Rear frame of a crawling toy, 200,000 a year. In mm: x from nose, y from middle, z from floor.
- Shoulder pins, 1.6 with 1.2 gripping tips. Hips: x 78.5, z 5.9, under-heads y ±11.5, tips 2.8 to 5 deep. Linkage: x 61, z 5.5, under-head y 4.15, tip 5.8 to 7.8 deep; links fill y 0.25 to 4.
- Three cells, 11.6 x 5.4, along x, loaded from below; centre x 77.25, z 8.9. Each end contact needs 1.15; its 2 wide tag leaves upward. Mark polarity, plus in front.
- Cell door: 1.7 screw at x 65.2; rear tabs at y ±5.3, z 3 to 4.4.
- Upright swivel pin, 1 x 10, x 91.6, foot z 2.9; a 13 N wheel load acts 3.5 behind it. Swivel top z 8.7; its wheels are 8 across, at y ±1.85 to 3.85. A 1.6 stop pin, 4.6 behind, swings 32° one way, towards −y.
- Switch 8.5 x 3.7 x 3.5, x 62.5, y −6.3, lever down, 2 x 1.5 and 2 long, with 2 of travel along x. Two 0.5 supply wires are clipped in front of it.
- Tail shell: 1.7 screw, x 104.2, post foot z 5.4.

So many seats must agree with each other that I mould them as one piece in ABS, with the cell pocket open below.

The pocket is 12 mm wide under a round roof and 18.5 mm long: 16.2 for the cells and 2.3 for two contacts. Its walls are 1.2 mm. Notches at the top of both end walls let the tags out, and plus and minus are sunk 0.2 mm in the roof. Slots right through the rear wall take the door's tabs. A hood covers the door's front end and carries the screw boss.

The switch drops into its pocket from above. If the pocket is only as high as the switch, it ends at z 7.3, and the front wall of the cell box overhangs it there by 0.12 mm: the mould can't draw straight up and the switch rubs on its way in. So the pocket runs on upward at its full 8.62 mm length, past the roof of the cell box; at least 1 mm of wall remains.

Lugs stand beside the pocket for the hip pins, and one stands in front, its face at y 0.1, beside the links.

Behind the pocket a 1.4 mm deck passes over the swivel at z 9.2. A 3.2 mm boss grips the swivel pin in a blind hole 3.7 mm deep, and an arc slot, 2 mm wide, stops the swing at both ends. The wheel load bends the deck with 13 N × 7.2 mm; over 3.6 mm³ that is 26 MPa. It then steps down to a foot for the tail screw.

CAD program (FreeCAD, mm):

```python
"""Rear chassis."""

import math
import FreeCAD as App
import Part
from FreeCAD import Vector

SIDES = (-1, 1)


def step(start, length, angle):
    """The place that lies a length from start, in the direction of an angle."""
    return (start[0] + length * math.cos(math.radians(angle)), start[1] + length * math.sin(math.radians(angle)))


def xyz(place, y=0):
    return Vector(place[0], y, place[1])


def box(length, width, height, x, y, z):
    """Centred on x and y, it stands on z."""
    return Part.makeBox(length, width, height, Vector(x - length / 2, y - width / 2, z))


def prism(points, direction):
    return Part.Face(Part.makePolygon(points + points[:1])).extrude(direction)


def rectangle(length, width, x, y):
    """Corners, counterclockwise."""
    return [(x + i * length / 2, y + j * width / 2) for i, j in ((-1, -1), (1, -1), (1, 1), (-1, 1))]


def tapered(outline, z, height, taper):
    """A drafted block on a counterclockwise outline; it narrows away from z if the taper is positive."""
    inset = abs(height) * math.tan(math.radians(taper))
    start = [Vector(x, y, z) for x, y in outline]
    end = []
    for before, here, after in zip(start[-1:] + start[:-1], start, start[1:] + start[:1]):
        n1 = Vector(0, 0, 1).cross((here - before).normalize())
        n2 = Vector(0, 0, 1).cross((after - here).normalize())
        end.append(here + (n1 + n2) * (inset / (1 + n1.dot(n2))) + Vector(0, 0, height))
    return Part.makeLoft([Part.makePolygon(points + points[:1]) for points in (start, end)], True, True)


def rounded_rectangle(length, width, radius, x, y, z):
    i, j = length / 2 - radius, width / 2 - radius
    corners = [((x + i, y + j), 0), ((x - i, y + j), 90), ((x - i, y - j), 180), ((x + i, y - j), 270)]
    arcs = [[Vector(*step(centre, radius, turn + a), z) for a in (0, 45, 90)] for centre, turn in corners]
    edges = []
    for arc, following in zip(arcs, arcs[1:] + arcs[:1]):
        edges += [Part.Arc(*arc).toShape(), Part.LineSegment(arc[2], following[0]).toShape()]
    return Part.Wire(edges)


HIP = (78.5, 5.9)
GLUE_GAP = 0.12
PIN_D = 1.6
TIP_D = 1.2
PIN_HEAD = 0.5
PIN_PLAY = 0.15
PIVOT_PIN, LONG_PIN = (2.8, 5), (5.8, 7.8)  # from under the head to the shoulder, and to the point
PRESS_FIT = 0.015  # under the plain tip; the crests of its knurl, 1.35 across, bite in and hold it, and are not drawn
SEAT_D = PIN_D + 0.03
PRESS_D = TIP_D - PRESS_FIT
HIP_BOSS_Y = 12
PILOT_D, PILOT_DEPTH, CLEAR_D, BOSS_D = 1.35, 5.6, 1.9, 3.4  # for 1.7 tapping screws
TAIL_SCREW_X, TAIL_SCREW_Z = 104.2, 4.4
PLATE = 1.0  # thin walls of the chassis
EYE_R = 1.8  # half the width of the pin lugs
LUG_Y = 0.1
L_LINK = 1.8
ROD = 1.8
L_LINK_Y = LUG_Y + PIN_PLAY
ROD_Y = L_LINK_Y + L_LINK + PIN_PLAY


def pin_seat(pin, past, head, way):
    """The hole that holds a shoulder pin, from under its head: a seat for the shank, a step for the shoulder, and the grip, which runs past the point."""
    shoulder, length = pin
    inward = Vector(0, -way, 0)
    seat = Part.makeCone(SEAT_D / 2 + shoulder / 100, SEAT_D / 2, shoulder, head, inward)
    return seat.fuse(Part.makeCylinder(PRESS_D / 2, length + past, head, inward))


TAIL_PIN = (61, 5.5)
TAIL_PLACE = xyz(TAIL_PIN, ROD_Y + ROD + PIN_PLAY)
DRAFT = 0.7
RIB = 1.2
LEAD_IN = 0.35
CLIP_GAP = 0.8
FLOOR_Z = 2  # underside of the rear chassis
CELL_Z, POCKET_D, POCKET_X, POCKET_LENGTH = 8.9, 12, 68, 18.5  # pocket for three LR44 and their contacts
POCKET_END = POCKET_X + POCKET_LENGTH
PLATFORM_X, PLATFORM_Y = 56.9, 10
HIP_LUG_Y, TAIL_LUG = 8.8, 4.4
TAIL_PIN_PAST = 0.8  # the hole of the tail pin runs through into the pocket of the switch
SWITCH = (62.5, -6.3)
SWITCH_SIZE = (8.5, 3.7, 3.5)
SWITCH_LEVER = (2, 1.5, 2)
SWITCH_TRAVEL = 2
SWITCH_Z, SWITCH_WALL_Z = 3.8, 6  # its seat, so high that the lever keeps off the floor, and the rim of its pocket
REAR_CLIP = (SWITCH[0] - (SWITCH_SIZE[0] + RIB + GLUE_GAP) / 2, -7.2, 7.9)
DOOR_SCREW_X, DOOR_EAR, DOOR_EAR_X, DOOR_EAR_Y = 65.2, 1.2, 63, 2.3
DOOR_WIDTH = POCKET_D - 0.2
DOOR_TAB_HEIGHT = 1.4
STRIP, TAG_WIDTH = 0.2, 2  # contacts
NOTCH_WIDTH, NOTCH_Z = TAG_WIDTH + 0.2, CELL_Z + POCKET_D / 2 - 0.2
MARK, MARK_LINE, MARK_DEPTH, MARK_X = 3, 0.9, 0.2, 3.5  # plus and minus in the roof of the pocket, as IEC 62115 asks
SWIVEL = (91.6, 0)
SWIVEL_ANGLE = 32
KING_PIN_D = 1
KING_PIN = 10
KING_BOSS_D = 3.2
KING_FOOT_Z = 2.9
STOP_R, STOP_PLAY = 4.6, 0.2  # a pivot pin in an arc slot of the deck stops the swivel, and its head keeps it from dropping off
STOP_LEAN = 0.1  # the slot lies this much nearer the king pin, where the stop pin leans under the weight of the tail
DECK, DECK_Z, DECK_END = 1.4, 9.2, 100.7
UNDER_DECK = [(POCKET_END + 1.45, FLOOR_Z), (POCKET_END + 1.55, DECK_Z), (DECK_END - 0.1, DECK_Z), (DECK_END + 0.1, TAIL_SCREW_Z)]


def vault(grow, floor):
    """The cell box or its pocket: a round roof on drafted walls."""
    radius, top = POCKET_D / 2 + grow, CELL_Z + POCKET_D / 2 + grow
    lean = math.tan(math.radians(DRAFT))
    foot = radius + lean * (CELL_Z - floor)
    left, right = Vector(0, -radius, CELL_Z), Vector(0, radius, CELL_Z)
    walls = Part.makePolygon([right, Vector(0, foot, floor), Vector(0, -foot, floor), left])
    roof = Part.Arc(left, Vector(0, 0, top), right).toShape()
    tunnel = Part.Face(Part.Wire(walls.Edges + [roof])).extrude(Vector(120, 0, 0))
    spread = lean * (top - floor)
    ends = [(POCKET_X - grow - spread, floor), (POCKET_END + grow + spread, floor), (POCKET_END + grow - lean, top + 1), (POCKET_X - grow + lean, top + 1)]
    return tunnel.common(prism([xyz(p, -20) for p in ends], Vector(0, 40, 0)))


def pin_lug(place, y0, y1):
    """Stands on the floor and ends in a round top over its pin."""
    top = place[1] + EYE_R
    lug = tapered(rectangle(2 * EYE_R, abs(y1 - y0) - 0.1, place[0], (y0 + y1) / 2), top, FLOOR_Z - top, -DRAFT)
    edges = [e for e in lug.Edges if abs(e.CenterOfMass.z - top) < 0.01 and abs(e.CenterOfMass.x - place[0]) > EYE_R - 0.1]
    return lug.makeFillet(EYE_R - 0.2, edges)


def tag_notches():
    """Cut down into both end walls, they leave slits for the tags of the contacts that need no blade in the mould."""
    return [box(1.8, NOTCH_WIDTH, 3, x, 0, NOTCH_Z) for x in (POCKET_X + STRIP - 0.9, POCKET_END - STRIP + 0.9)]


def tab_slots(length):
    """Through the rear wall, for the tabs of the door."""
    return [box(length, RIB + 0.25, DOOR_TAB_HEIGHT + 0.4, POCKET_END + length / 2, s * (DOOR_WIDTH - RIB) / 2, FLOOR_Z + PLATE) for s in SIDES]


def switch_dish():
    """The lever stands 1 mm out of its floor."""
    length, width, radius = SWITCH_LEVER[0] + SWITCH_TRAVEL + 2, SWITCH_SIZE[1], 0.6
    grow = (SWITCH_Z - PLATE - FLOOR_Z) * math.tan(math.radians(15))
    return Part.makeLoft([rounded_rectangle(length, width, radius, *SWITCH, SWITCH_Z - PLATE),
                          rounded_rectangle(length + 2 * grow, width + 2 * grow, radius + grow, *SWITCH, FLOOR_Z)], True, True)


floor_top = FLOOR_Z + PLATE

# platform and cell box
length = POCKET_X + 2 - PLATFORM_X
platform = Part.Face(rounded_rectangle(length, 2 * PLATFORM_Y, 0.7, PLATFORM_X + length / 2, 0, FLOOR_Z)).extrude(Vector(0, 0, PLATE))
part = platform.fuse(vault(RIB, FLOOR_Z))

# lugs of the two hip pins and of the tail pin
lugs = [pin_lug(HIP, s * (POCKET_D / 2 + 0.5), s * HIP_LUG_Y) for s in SIDES] + [pin_lug(TAIL_PIN, LUG_Y - TAIL_LUG, LUG_Y)]

# deck over the rear wheels, stepping down to the foot that the tail shell is screwed to
foot = TAIL_SCREW_Z
side = [(POCKET_END + 0.5, FLOOR_Z), *UNDER_DECK, (TAIL_SCREW_X + 2.4, foot), (TAIL_SCREW_X + 2.4, foot + PLATE), (DECK_END + DECK + 0.1, foot + PLATE),
        (DECK_END + DECK - 0.1, DECK_Z + DECK), (POCKET_END + 0.5, DECK_Z + DECK)]
edge = [(POCKET_END, 5.85), (SWIVEL[0] + STOP_R, 4.85), (DECK_END, 3.45), (TAIL_SCREW_X + 3, 2.65)]
deck = prism([xyz(p, -10) for p in side], Vector(0, 20, 0))
deck = deck.common(tapered([(x, -y) for x, y in edge] + edge[::-1], FLOOR_Z, 10, 1))

# the knurled end of the king pin is pressed to the floor of a blind hole; the ends of the slot stop the swivel
grip = KING_FOOT_Z + KING_PIN - DECK_Z
king = Vector(*SWIVEL, DECK_Z)
king_boss = Part.makeCone(KING_BOSS_D / 2 + 0.06, KING_BOSS_D / 2, grip + PLATE, king)
part = part.multiFuse(lugs + [deck, king_boss]).removeSplitter()
part = part.cut(Part.makeCylinder((KING_PIN_D - PRESS_FIT) / 2, grip, king))
part = part.cut(Part.makeCone(KING_PIN_D / 2 + LEAD_IN, KING_PIN_D / 2 - 0.05, 2 * LEAD_IN, king))

spare = math.degrees(math.sqrt(STOP_PLAY**2 - STOP_LEAN**2) / STOP_R)
first, last = -spare, spare - SWIVEL_ANGLE
middle = (first + last) / 2
slot_r, half = STOP_R - STOP_LEAN, PIN_D / 2 + STOP_PLAY
outer = [Vector(*step(SWIVEL, slot_r + half, a), DECK_Z) for a in (first, middle, last)]
inner = [Vector(*step(SWIVEL, slot_r - half, a), DECK_Z) for a in (last, middle, first)]
last_tip = Vector(*step(step(SWIVEL, slot_r, last), half, last - 90), DECK_Z)
first_tip = Vector(*step(step(SWIVEL, slot_r, first), half, first + 90), DECK_Z)
arcs = [Part.Arc(*outer), Part.Arc(outer[2], last_tip, inner[0]), Part.Arc(*inner), Part.Arc(inner[2], first_tip, outer[0])]
part = part.cut(Part.Face(Part.Wire([a.toShape() for a in arcs])).extrude(Vector(0, 0, DECK)))
part = part.cut(Part.makeCylinder(CLEAR_D / 2, 4, Vector(TAIL_SCREW_X, 0, TAIL_SCREW_Z - 2)))

# pocket of the switch, cut on upward past the roof of the cell box so that it draws, with the slot for its lever and a dish for the fingernail
part = part.fuse(tapered(rectangle(SWITCH_SIZE[0] + 2 * RIB + GLUE_GAP, SWITCH_SIZE[1] + 2 * RIB + GLUE_GAP, *SWITCH), floor_top, SWITCH_WALL_Z - floor_top, DRAFT))
part = part.removeSplitter()
part = part.cut(box(SWITCH_SIZE[0] + GLUE_GAP, SWITCH_SIZE[1] + GLUE_GAP, CELL_Z + POCKET_D / 2 + RIB - SWITCH_Z, *SWITCH, SWITCH_Z))
part = part.cut(box(SWITCH_LEVER[0] + SWITCH_TRAVEL + 1, SWITCH_LEVER[1] + 1, SWITCH_Z, *SWITCH, 0))
part = part.cut(switch_dish())

# two fingers on its front wall grip the supply wires
fingers = [box(RIB - 0.1, RIB, REAR_CLIP[2] + 0.8 - SWITCH_WALL_Z, REAR_CLIP[0], REAR_CLIP[1] + s * (CLIP_GAP + RIB) / 2, SWITCH_WALL_Z) for s in SIDES]

# hood over the ear of the door, joined to the lug of the tail pin, with the boss of its screw
hood = [
    box(DOOR_EAR_X - TAIL_PIN[0], TAIL_LUG - 0.1, DOOR_EAR + PLATE, (TAIL_PIN[0] + DOOR_EAR_X) / 2, LUG_Y - TAIL_LUG / 2, floor_top),
    box(POCKET_X - 0.4 - DOOR_EAR_X, 2 * (DOOR_EAR_Y + 0.2 + PLATE), DOOR_EAR + PLATE, (DOOR_EAR_X + POCKET_X - 0.4) / 2, 0, floor_top),
]
boss_z, boss_height, boss_r = floor_top + DOOR_EAR + PLATE, 4.6, BOSS_D / 2 + 0.05
boss = Part.makeCone(boss_r, boss_r - boss_height * math.tan(math.radians(DRAFT)), boss_height, Vector(DOOR_SCREW_X, 0, boss_z))
web = tapered(rectangle(POCKET_X - 0.5 - DOOR_SCREW_X, 1.6, (DOOR_SCREW_X + POCKET_X - 0.5) / 2, 0), boss_z, boss_height, DRAFT)
part = part.multiFuse(fingers + hood + [boss, web]).removeSplitter()
part = part.cut(Part.makeCone(PILOT_D / 2 + 0.01, PILOT_D / 2 - 0.045, PILOT_DEPTH, Vector(DOOR_SCREW_X, 0, floor_top)))

# pocket of the cells, rebate of the door, and the slots of its ear and tabs
part = part.cut(vault(0, FLOOR_Z - 1))
part = part.cut(box(2.4, POCKET_D + 0.1, 2, POCKET_X, 0, floor_top - 2))
part = part.cut(box(2 * (POCKET_X - DOOR_EAR_X + 0.2), 2 * (DOOR_EAR_Y + 0.2), 3, POCKET_X, 0, floor_top + DOOR_EAR - 3))
for slot in tab_slots(2) + tag_notches():
    part = part.cut(slot)

# polarity marks
mark_z = CELL_Z + POCKET_D / 2 + MARK_DEPTH - 1
plus = box(MARK, MARK_LINE, 1, POCKET_X + MARK_X, 0, mark_z).fuse(box(MARK_LINE, MARK, 1, POCKET_X + MARK_X, 0, mark_z)).removeSplitter()
minus = box(MARK, MARK_LINE, 1, POCKET_END - MARK_X, 0, mark_z)
part = part.cut(plus).cut(minus)

# seats of the pins
for s in SIDES:
    part = part.cut(pin_seat(PIVOT_PIN, 0.6, xyz(HIP, s * (HIP_BOSS_Y - PIN_HEAD)), s))
part = part.cut(pin_seat(LONG_PIN, TAIL_PIN_PAST, TAIL_PLACE, 1))

result = part.removeSplitter()
Part.show(result)
```
